120 a year are needed of an arm that reaches over a robot's wheel and holds the rail on its far side.

- Datum: the point where the arm's centreline meets the outer face of an upright leg. That face is 30 mm wide, and the arm is welded to it.
- A 25 mm square horizontal rail butts against the arm's side and is welded there. Its centre is 112 mm out and 345.5 mm down.
- A tyre turns beneath. It lies between 22 and 72 mm out, and its top is 130 mm down. It needs at least 20 mm of room at the side and 80 mm above for mud.
- Load at the rail: 385 N upward in a bump.
- Wet soil and rain; low weight matters.

One bent tube does the job of two mitred ones and saves a weld at the corner. I choose 25 mm square 6061 tube with 2 mm walls. It matches the rail and leaves 2.5 mm of leg face on each side for the weld.

A bump bends it at the leg by 385 N × 112 mm = 43 N m. With a section modulus of about 1,270 mm³ that is 34 MPa, low enough for metal softened by welding.

In the T6 state the tube could crack at the bend, so it is bent in the softer T4 state and aged afterwards. The centreline radius is 85 mm, which leaves 27 mm straight before the leg. The tyre keeps 27 mm at its side and about 100 mm above.

The lower end runs 387 mm down, 29 mm past the rail's underside, so there is tube on which to weld all round the rail.

CAD program (FreeCAD, mm):

```python
"""Fork tube."""

import math

import FreeCAD as App
import Part
from FreeCAD import Vector

WALL = 2
TUBE_R = 2
LEG_X = 448
LEG_W = 40
LEG_OUT = LEG_X + LEG_W / 2
RAIL = 25
OUTER_X = 580
FORK_TOP_Z, FORK_FOOT_Z, FORK_R = 630, 243, 85

h = RAIL / 2
c = h - TUBE_R
m = c + TUBE_R * math.cos(math.radians(45))
outer = Part.Wire([
    Part.LineSegment(Vector(0, h, -c), Vector(0, h, c)).toShape(),
    Part.Arc(Vector(0, h, c), Vector(0, m, m), Vector(0, c, h)).toShape(),
    Part.LineSegment(Vector(0, c, h), Vector(0, -c, h)).toShape(),
    Part.Arc(Vector(0, -c, h), Vector(0, -m, m), Vector(0, -h, c)).toShape(),
    Part.LineSegment(Vector(0, -h, c), Vector(0, -h, -c)).toShape(),
    Part.Arc(Vector(0, -h, -c), Vector(0, -m, -m), Vector(0, -c, -h)).toShape(),
    Part.LineSegment(Vector(0, -c, -h), Vector(0, c, -h)).toShape(),
    Part.Arc(Vector(0, c, -h), Vector(0, m, -m), Vector(0, h, -c)).toShape(),
])
b = h - WALL
inner = Part.makePolygon([
    Vector(0, b, -b), Vector(0, b, b), Vector(0, -b, b), Vector(0, -b, -b), Vector(0, b, -b),
])
profile = Part.Face(outer).cut(Part.Face(inner)).Faces[0]

# straight top, bend, straight leg
bend_x = OUTER_X - LEG_OUT - FORK_R
bend_centre = Vector(bend_x, 0, -FORK_R)
top = profile.extrude(Vector(bend_x, 0, 0))
bend_start = profile.translated(Vector(bend_x, 0, 0))
bend = bend_start.revolve(bend_centre, Vector(0, 1, 0), 90)
bend_end = bend_start.rotated(bend_centre, Vector(0, 1, 0), 90)
leg = bend_end.extrude(Vector(0, 0, FORK_FOOT_Z - FORK_TOP_Z + FORK_R))

fork = top.multiFuse([bend, leg]).removeSplitter()

result = fork
Part.show(result)
```
